A 0.35 kg toy robot drives on two small wheels over desks and hard floors. The tyre has to grip, stay on and run quietly.
- Hub seat: 28.4 across, 6.5 wide. Round its middle runs a ridge 0.7 high, about 1.2 wide at the crest and 1.7 at the foot, with three gaps 3 mm wide, equally spaced.
- Rolling diameter on the hub: 34 to 35.
- Must not stand out past either face of the hub.
- Drive torque up to 25 mN·m per wheel, with sudden reversals.
- Radial load up to 30 N for a moment, when a child presses on the robot.
- Fitted by hand, without glue.
- 40,000 a year.

Grip on smooth desks without glue points to a soft, elastic ring: natural rubber, compression moulded.

The bore is 27.5, so on the 28.4 seat it stretches by 0.9, or 3%. That holds the tyre tight and is still easy to fit by hand. A groove inside takes the hub's ridge, and where the ridge has gaps the rubber is left standing as three keys 2.9 wide. They carry the drive torque if friction gives way. At 0.7 the groove is shallow enough for the tyre to be stripped off the mould's core.

It is moulded at 34 outside and grows to about 34.7 on the hub. The width of 6.1 leaves 0.2 of hub on each side. Shoulders of R1.4 let it turn without catching its edge.

Eighty cross grooves, 0.55 wide and 0.3 deep, give the tread edges to grip with. They come about every 1.3 mm, close enough to roll smoothly.

The model, in CadQuery:

```python
"""Tyre."""

import math
import cadquery as cq

WHEEL_D = 34
WHEEL_WIDE = 6.5
WHEEL_TURN = -27
HUB_D = 28.4
RIDGE, RIDGE_GAP, TYRE_STRETCH = (1.6, 0.7), 3, 0.9  # the ridge keeps the tyre on, and three gaps in it key the tyre
TREAD_RIBS, TREAD_GROOVE, TYRE_SHOULDER = 80, (0.55, 0.3), 1.4


def ridge(seat_d, more=0):
    """The ridge round a hub, in three lengths; with more, the tyre's groove for it."""
    outer = seat_d / 2 + RIDGE[1]
    height = RIDGE[1] + 0.9
    foot = (RIDGE[0] + 0.8 + more) / 2
    crest = foot - height / math.tan(math.radians(70))
    gaps = (
        cq.Workplane("XY")
        .polarArray(HUB_D / 2, 90, 360, 3)
        .box(2 * RIDGE_GAP, RIDGE_GAP - more, WHEEL_WIDE)
    )
    return (
        cq.Workplane("XZ")
        .polyline([(outer - height, -foot), (outer, -crest), (outer, crest), (outer - height, foot)])
        .close()
        .revolve(360, (0, 0, 0), (0, 1, 0))
        .cut(gaps)
    )


def make_tyre():
    # Drawn as moulded; stretched on its hub it grows by 0.7 across
    bore, half = (HUB_D - TYRE_STRETCH) / 2, WHEEL_WIDE / 2 - 0.2
    grooves = (
        cq.Workplane("XY")
        .workplane(offset=-half)
        .polarArray(WHEEL_D / 2, 180 / TREAD_RIBS - WHEEL_TURN, 360, TREAD_RIBS)
        .rect(2 * TREAD_GROOVE[1], TREAD_GROOVE[0])
        .extrude(2 * half)
    )
    return (
        cq.Workplane("XY")
        .cylinder(2 * half, WHEEL_D / 2)
        .edges("%CIRCLE")
        .fillet(TYRE_SHOULDER)
        .faces(">Z")
        .workplane(origin=(0, 0, 0))
        .hole(2 * bore)
        .cut(ridge(2 * bore, 0.1))
        .cut(grooves)
    )


result = make_tyre()
```
